Behind the open port of an ion gauge stand electrodes at up to 180 V. A screen across the port must keep their field in and loose debris out, while gas passes freely.

- It lies in a round pocket of 28 mm diameter, against a flat stainless ledge that opens into a 22.9 mm bore. It is put in from the chamber side.
- The nearest electrode is 4.1 mm behind the ledge.
- At least 150 mm² must be open, and no ball of 3 mm may pass.
- It is earthed through the ledge and must stay in place in any attitude.
- It sees high vacuum and 200 °C bakes; nothing may trap gas.
- 2,000 are needed a year.

Gas flow wants open area and the field wants small holes, so I use many equal holes in a thin sheet. The disc is 0.3 mm 304L, laser cut, stainless like the ledge so that it can be tack welded there and earthed.

Thirty-seven holes of 2.5 mm give 37 x 4.91 = 182 mm² open. They lie in a hexagonal pattern at 3.3 mm pitch, which leaves webs of 0.8 mm, wide enough to cut cleanly in this sheet.

The outermost holes end on a 22.3 mm circle. None is covered by the ledge, which starts at 22.9 mm, and a plain border is left for the welds. At 27.5 mm diameter the disc drops into the pocket with 0.25 mm all round and overlaps the ledge by 2.3 mm. It is flat, with no folds to hold gas.

The model, in build123d:

```python
"""Port screen."""

from math import cos, radians
from build123d import *

FOIL = 0.3
SCREEN_D, SCREEN_HOLE, SCREEN_PITCH = 27.5, 2.5, 3.3
SCREEN_ROWS = [(row * SCREEN_PITCH * cos(radians(30)), 7 - abs(row)) for row in range(-3, 4)]  # y, holes

with BuildPart() as screen:
    with BuildSketch():
        Circle(SCREEN_D / 2)
        for y, count in SCREEN_ROWS:
            with Locations((0, y)), GridLocations(SCREEN_PITCH, 0, count, 1):
                Circle(SCREEN_HOLE / 2, mode=Mode.SUBTRACT)
    extrude(amount=FOIL)

result = screen.part
```
